This piece closes the back of a round outdoor wall light and hangs it on the wall. Heights are from the wall face, positions from the base's axis.

- Housing (ASA): outside radius 49.5 mm; opening radius 47.3 mm, narrowing 2° inward, with a lead-in for the seal that widens it to 47.9 mm at the wall face; a rim notch 17° wide and 2.1 mm high at 50° below horizontal, right.
- Seal: O-ring, 90 mm bore, 2.5 mm cord, squeezed radially against the opening.
- Four housing bosses at (±24.5, ±29.5), faces at 5 mm, for 2.9 mm screws with heads 5.5 × 2.4 mm. Each screw has a 5 × 1.5 mm O-ring.
- Two wall screws, one above the other, 36 ± 3 mm apart: 4 mm shanks, heads up to 8 × 3.1 mm. A third wall screw, through a tab on the housing 55.5 mm below the axis, keeps the light from lifting off these two.
- An ASA lid, its underside at 6 mm, will be cemented over the wall-screw heads to protect the battery.
- Load: 0.66 kg and a 50 N downward push.
- The owner must be able to pull it off, and fit it one way only.
- 100,000 a year.

ASA suits the weather and the cemented lid, and a single injection moulding can hold all these features. The plate is 2 mm thick, with at least 0.18 mm of radial clearance in the housing. A lip of 45.25 mm radius leaves the O-ring about 1.95 mm, a squeeze of roughly a fifth.

The keyholes have 10 mm eyes and 4.3 mm slots. The lower eye is 3 mm longer, which takes up ±1.5 mm of the spacing error; the 2 mm of play that an 8 mm head has in each eye takes up another ±2 mm, so ±3.5 mm in all. The lower slot also runs 3 mm further up, so that screws only 33 mm apart still slide home. A wall round both keyholes rises to 6 mm and carries the lid, so the screw heads have 4 mm behind the plate.

Each case screw sits in a recess 2.5 mm deep, which keeps its head off the wall. On the inside a step leaves its O-ring 1.2 mm of height, a 20% squeeze.

A thumb lip 13 mm wide reaches 3 mm beyond the housing. It lies in the notch, so the same feature gives a grip and sets the one way round.

CAD program (FreeCAD, mm):

```python
"""Rear cover. Rear cover with a sealing lip, a thumb lip, and two keyholes in a well; the lower eye is long, for wall screws that are off their pitch."""

from math import radians, tan

import FreeCAD as App
import Part
from FreeCAD import Vector

WALL = 2.0
DRAFT = 1.0
BASE_R = 49.5
RIM_WALL = 2.2
CASE_SCREWS, CASE_SEAT, CASE_BOSS = [(x, y) for x in (-24.5, 24.5) for y in (-29.5, 29.5)], 2.5, 5
CASE_SEAL, CASE_GLAND = (5, 1.5), 1.2  # O-rings that seal the screw holes, and their room
SEAL_BORE = 90
LIP_H = 5.5
THUMB_AT, THUMB_ANGLE, THUMB_OUT = -50, 16, 3  # the cover's key and thumb lip
KEYHOLES, KEYHOLE_EYE, KEYHOLE_RISE, KEYHOLE_SLACK = (-21, 15), 10, 9.5, 3  # for 4 mm screws with heads to 8 x 3.1
WELL_W = 16
WELL_L = 63
WELL_H = 6
WELL_WALL = 1.5
WALL_SCREW = 4.3

Z = Vector(0, 0, 1)


def rise(run, angle=DRAFT):
    return run * tan(radians(angle))


def turned(*outline):
    """A solid about z through points (radius, z)."""
    points = [Vector(r, 0, z) for r, z in outline]
    return Part.Face(Part.makePolygon(points + points[:1])).revolve(Vector(), Z, 360)


def post(radius, start, end):
    """A round post along z that narrows from start to end."""
    return Part.makeCone(radius, radius - rise(end - start), end - start, Vector(0, 0, start))


def rounded(width, length, radius, z=0.0):
    """The outline of a rectangle with round corners, at height z."""
    x, y = width / 2 - radius, length / 2 - radius
    corners = [(x, y, 0), (-x, y, 90), (-x, -y, 180), (x, -y, 270)]
    arcs = [Part.makeCircle(radius, Vector(cx, cy, z), Z, start, start + 90) for cx, cy, start in corners]
    edges = []
    for arc, following in zip(arcs, arcs[1:] + arcs[:1]):
        edges += [arc, Part.makeLine(arc.Vertexes[-1].Point, following.Vertexes[0].Point)]
    return Part.Wire(edges)


def well_plan(grow, z):
    return rounded(WELL_W + 2 * grow, WELL_L + 2 * grow, 3 + grow, z)


def slot(y, length, width):
    """A slot through the wall; its end centres are at y and y + length."""
    r, top = width / 2, y + length
    outline = [
        Part.Arc(Vector(-r, y, 0), Vector(0, y - r, 0), Vector(r, y, 0)),
        Part.LineSegment(Vector(r, y, 0), Vector(r, top, 0)),
        Part.Arc(Vector(r, top, 0), Vector(0, top + r, 0), Vector(-r, top, 0)),
        Part.LineSegment(Vector(-r, top, 0), Vector(-r, y, 0)),
    ]
    return Part.Face(Part.Wire([curve.toShape() for curve in outline])).extrude(Vector(0, 0, WALL))


def at_screws(body):
    return [body.translated(Vector(x, y, 0)) for x, y in CASE_SCREWS]


edge, lip = BASE_R - RIM_WALL - 0.25, SEAL_BORE / 2 + 0.25
cover = turned((0, 0), (edge, 0), (edge, WALL), (lip + 0.03, WALL), (lip - 0.03, LIP_H), (lip - 1.4, LIP_H), (lip - 1.5, WALL), (0, WALL))

thumb = (
    Part.Face(rounded(4 * THUMB_OUT, edge * radians(THUMB_ANGLE), 2))
    .extrude(Vector(0, 0, WALL))
    .translated(Vector(BASE_R - THUMB_OUT, 0, 0))
    .rotated(Vector(), Z, THUMB_AT)
)

lean = rise(WELL_H - WALL)
well = Part.makeLoft([well_plan(0, WALL), well_plan(-lean, WELL_H)], True, True).cut(
    Part.makeLoft([well_plan(-WELL_WALL, WALL), well_plan(lean - WELL_WALL, WELL_H)], True, True)
)

keyholes = [
    slot(KEYHOLES[0] - KEYHOLE_SLACK / 2, KEYHOLE_SLACK, KEYHOLE_EYE),
    Part.makeCylinder(KEYHOLE_EYE / 2, WALL, Vector(0, KEYHOLES[1], 0)),
]
for y, length in zip(KEYHOLES, (KEYHOLE_RISE + KEYHOLE_SLACK, KEYHOLE_RISE)):
    keyholes.append(slot(y, length, WALL_SCREW))

result = (
    cover.fuse(thumb)
    .fuse(well)
    .cut(keyholes)
    .fuse(at_screws(post(4.2, WALL, CASE_BOSS - CASE_GLAND)))
    .fuse(at_screws(post(CASE_SEAL[0] / 2 + 0.05, WALL, CASE_BOSS)))
    .cut(at_screws(post(3, 0, CASE_SEAT)))
    .cut(at_screws(Part.makeCylinder(1.55, CASE_BOSS)))
    .removeSplitter()
)
Part.show(result)
```
